- This arm turns the vane ring of a turbocharger. It sits on the inner end of a spindle.
- Datum: the spindle's axis, 38 mm from the turbocharger's axis. The spindle ends in a tenon 5.9 mm across and 2.5 mm long.
- The vane ring's driving pin needs a 5 mm slot, open outward, from 7 to 13 mm beyond the datum.
- The arm must also limit the swing, at 20 to 25 degrees either way, by meeting the housing's round nose of 58 mm diameter, centred on the turbocharger's axis.
- Room outward ends 54 mm from that axis.
- A stalled actuator presses it against the stop with 2 N m.
- Heat to 500 °C, exhaust gas, no oil.
- 20,000 a year are needed.

One flat blank can be both drive and stop. The outer end is a fork 14 mm wide with a 5 mm slot, which leaves two prongs of 4.5 mm.

The other end widens to a 19 mm heel that reaches 6.8 mm behind the spindle. Its rounded corners meet the 58 mm nose at 22.6 degrees either way, inside the range asked. The contact force passes 6.7 mm from the spindle's axis, so 2 N m presses there with about 300 N.

The sheet is 2.5 mm thick, flush with the tenon's end, so a weld can run round it. The round 6 mm hole clears the tenon by 0.1 mm, so a jig can set the arm's angle before welding. Stainless 304 resists the exhaust and welds well. The part is blanked in one stroke and tumbled; corners of 1.5 mm radius suit the die and the contact at the stop.

CAD program (OpenSCAD, mm):

```openscad
// Crank fork.

$fn = 96;

ARM_T = 2.5;
ARM_W = 14;
ARM_ROUND = 1.5;
TENON_D = 6;
FORK_L = 13;
FORK_ROOT = 7;
FORK_SLOT = 5;
// the fork's heel meets the housing's nose at each end of the swing
HEEL_BACK = 6.8;
HEEL_W = 19;
HEEL_L = 6;

eps = 0.01;

function fork_corners() =
    let (side = [
        [-HEEL_BACK, HEEL_W / 2],
        [HEEL_L - HEEL_BACK, HEEL_W / 2],
        [FORK_ROOT, ARM_W / 2],
        [FORK_L, ARM_W / 2],
        [FORK_L, FORK_SLOT / 2],
        [FORK_ROOT, FORK_SLOT / 2]
    ])
    concat(
        [for (p = side) [p[0], -p[1]]],
        [for (i = [len(side) - 1 : -1 : 0]) side[i]]
    );

// Rounds the inner corners first, then the outer ones.
module rounded(r) {
    offset(r = r) offset(delta = -r)
        offset(r = -r) offset(delta = r)
            children();
}

difference() {
    linear_extrude(height = ARM_T)
        rounded(ARM_ROUND)
            polygon(fork_corners());

    translate([0, 0, -eps])
        cylinder(d = TENON_D, h = ARM_T + 2 * eps);
}
```
